A box on a robot's turret holds the arm's electronics and carries a 4 kg camera head. Its left side needs a wall that leaves the inside within reach: an amplifier of 150 x 90 mm and a board of 120 x 90 go in and are plugged up from here.

Datum: the top of the turret plate, y forward.
- The box's skin is 4 mm aluminium sheet, welded work. Its outside runs up at y = -294, along the top at 294, then from y = -70 slopes down into a nose of 130 mm radius, its centre 125 above the datum, and a front at 132. It ends 18 mm below the datum at the rear, and stands on the turret plate at the front.
- The turret plate's edge has M5 threads 10 mm below the datum, at y = -260, -140, -20 and 100.
- A flat hatch, 418 by 290 mm, closes the side on a foam gasket, with ten M5 screws 10 mm inside its edge.

Rain and dust. 25 a year.

The wall is a frame round the largest opening that still leaves a seat for the gasket. I cut it by laser from 4 mm 5052, the same thickness as the skin, so the two weld evenly. Its outline follows the skin's outside, and the weld runs along the edge.

The opening is 378 by 250 mm, with 10 mm radii in its lower corners. It leaves 20 mm under the hatch's rim all round, with the screws in the middle of that land. Amplifier and board pass with room for both hands.

The hatch comes off for every repair, and 4 mm of aluminium holds only five turns of M5. So the ten holes are 6.4 mm, for clinch nuts. Below the datum the wall laps over the turret plate's edge, where four 5.5 mm holes take its screws.

CAD program (build123d, mm):

```python
"""Left bracket wall. Here x is forward (the brief's y), y is up from the turret plate's top, and z runs from the wall's outer face into the box."""

import math
from types import SimpleNamespace as Sizes
from build123d import *

TAPERS = {30204: (20, 47, 15.25, 14, 12), 30205: (25, 52, 16.25, 15, 13), 30207: (35, 72, 18.25, 17, 15), 30210: (50, 90, 21.75, 20, 17), 32005: (25, 47, 15, 15, 11.5),
          32006: (30, 55, 17, 17, 13), 32007: (35, 62, 18, 18, 14), 32008: (40, 68, 19, 19, 14.5)}  # ISO 355: bore, outside, and the widths of the whole, the cone and the cup
TURRET_DECK_Z = 450
SHOULDER_Z = 640
RING_H = 35
SPACER_T = 14
PLATE_T = 20
RING_RECESS = 2
RING_Z = TURRET_DECK_Z - RING_RECESS
PLATE_Z = RING_Z + RING_H + SPACER_T - RING_RECESS + PLATE_T
BRACKET_REAR = -290
BRACKET_TOP = 809
BRACKET_T = 4
HATCH_RIM = 20
CLINCH_HOLE = 6.4
LARGE = Sizes(name="Shoulder", module=4, teeth=52, worm_d=42, thread=40, face=32, hub=24, hex=43, radius=123, block=95, side=43, bolt=35, screw=6, stub=19, motor_d=80,
              front=TAPERS[30210], rear=TAPERS[32008], ends=TAPERS[30205], seal=(60, 80, 8), lid=55, out=71, back=57, flange=130, out_r=50, out_screw=12, foot_r=58, foot_screw=10, window=82)
MEDIUM = Sizes(name="Elbow", module=4, teeth=36, worm_d=42, thread=34, face=30, hub=16, hex=34, radius=93, block=76, side=35, bolt=28, screw=5, stub=19, motor_d=70,
               front=TAPERS[32008], rear=TAPERS[32006], ends=TAPERS[30205], seal=(48, 62, 8), lid=44, out=58, back=46, flange=96, out_r=37, out_screw=10, foot_r=42, foot_screw=8, window=62)
SMALL = Sizes(name="Wrist", module=3, teeth=40, worm_d=36, thread=26, face=24, hub=14, hex=30, radius=79, block=66, side=32, bolt=25.5, screw=5, stub=16, motor_d=62,
              front=TAPERS[32007], rear=TAPERS[32005], ends=TAPERS[30204], seal=(42, 55, 8), lid=44, out=58, back=46, flange=78, out_r=31, out_screw=8, foot_r=35, foot_screw=8, window=46)
JAW = Sizes(module=2, teeth=33, worm_d=24, thread=20, face=16)
for size in (LARGE, MEDIUM, SMALL, JAW):
    size.helix = math.degrees(math.asin(size.module / size.worm_d))  # about 5 degrees: the worm holds its load
    size.lead = math.pi * size.module / math.cos(math.radians(size.helix))
    size.pitch_r = size.lead * size.teeth / 2 / math.pi
    size.centres = size.pitch_r + size.worm_d / 2
CLEAR = {3: 3.4, 4: 4.5, 5: 5.5, 6: 6.6, 8: 9, 10: 11, 12: 13.5, 20: 20.5, 32: 32.5}
UP = (0, 0, 1)
DOWN = (0, 0, -1)
HANGING = (Align.CENTER, Align.CENTER, Align.MAX)


def polar(r, angle):
    return r * math.cos(math.radians(angle)), r * math.sin(math.radians(angle))


def grid(xs, ys, zs=(0,)):
    return [(x, y, z) for x in xs for y in ys for z in zs]


def at_z(points, z):
    return [(p[0], p[1], z) for p in points]


def frame(origin, z_dir, x_dir=None):
    return Plane(origin=origin, x_dir=x_dir, z_dir=z_dir).location


def outline(*corners, bevel=False):
    """A face through (x, y) corners; a third number rounds the corner, or bevels it."""
    ends = []
    for k, corner in enumerate(corners):
        p, size = Vector(corner[:2]), corner[2] if len(corner) > 2 else 0
        a, b = ((Vector(corners[j % len(corners)][:2]) - p).normalized() for j in (k - 1, k + 1))
        half = math.radians(a.get_angle(b)) / 2
        back = size if bevel else size / math.tan(half)
        middle = p + (a + b).normalized() * (size / math.sin(half) - size) if size else p
        ends.append((p + a * back, middle, p + b * back, size))
    edges = []
    for (start, middle, end, size), following in zip(ends, ends[1:] + ends[:1]):
        if size:
            edges.append(Edge.make_line(start, end) if bevel else Edge.make_three_point_arc(start, middle, end))
        if (following[0] - end).length > 1e-6:
            edges.append(Edge.make_line(end, following[0]))
    face = Face(Wire(edges))
    return face if face.normal_at().Z > 0 else -face


def sheet_side(fold, hand):
    """One face of a folded sheet as corners with their radii, from its centre line."""
    path, out = [Vector(p[:2]) for p in fold.path], []
    ways = [(b - a).normalized() for a, b in zip(path, path[1:])]
    for k, p in enumerate(path):
        before, after = ways[max(k - 1, 0)], ways[min(k, len(ways) - 1)]
        mitre = (before + after).rotate(Axis.Z, 90) / (1 + before.dot(after))
        inner = fold.path[k][2] if len(fold.path[k]) > 2 else fold.r
        radius = 0 if k in (0, len(ways)) else inner + fold.t * (before.cross(after).Z * hand < 0)
        q = p + mitre * (hand * fold.t / 2)
        out.append((q.X, q.Y, radius))
    return out


def holes(points, d, depth, way=DOWN):
    """Plain holes from their mouths; at a screw's own diameter they are tapped through."""
    with Locations(*[frame(p, -Vector(way)) for p in points]):
        Cylinder(d / 2, depth, align=HANGING, mode=Mode.SUBTRACT)


AXIS_H = SHOULDER_Z - PLATE_Z
BRACKET_SCREW_Y = (-260, -140, -20, 100)
BRACKET_H = BRACKET_TOP - PLATE_Z
NOSE_R = LARGE.radius + 7
BRACKET = Sizes(plane=Plane.YZ, t=BRACKET_T, r=6, path=[(BRACKET_REAR - 2, 2 - PLATE_T), (BRACKET_REAR - 2, BRACKET_H - 2), (-70, BRACKET_H - 2), (NOSE_R, AXIS_H + 86, NOSE_R - 4), (NOSE_R, 0)])


def hatch_corners(inset):
    """So far inside the wrap, and above the turret plate."""
    rear, top, ridge, nose, front = sheet_side(Sizes(path=BRACKET.path, r=10, t=BRACKET_T + 2 * inset), -1)
    return (rear[0], inset, 10), top, ridge, (*nose[:2], nose[2] - inset), (front[0], inset, 10)


def hatch_screws(z=0):
    (rear, low, _), (_, top, _), (ridge, _, _), _, (front, _, _) = hatch_corners(HATCH_RIM / 2)
    nose = [(x, AXIS_H + y) for x, y in (polar(front, 0), polar(front - 1, 62))]
    return at_z([(rear + (front - rear) * k / 3, low) for k in range(4)] + [(rear, (low + top) / 2)] + [(rear + (ridge - rear) * k / 2, top) for k in range(3)] + nose, z)


outside = sheet_side(BRACKET, 1)
with BuildPart() as piece:
    with BuildSketch():
        add(outline(*outside[:-1], (outside[-1][0], outside[0][1])))
        add(outline(*hatch_corners(HATCH_RIM)), mode=Mode.SUBTRACT)
    extrude(amount=BRACKET_T)
    holes(hatch_screws(), CLINCH_HOLE, BRACKET_T, UP)
    holes(grid(BRACKET_SCREW_Y, (-PLATE_T / 2,)), CLEAR[5], BRACKET_T, UP)

result = piece.part
```
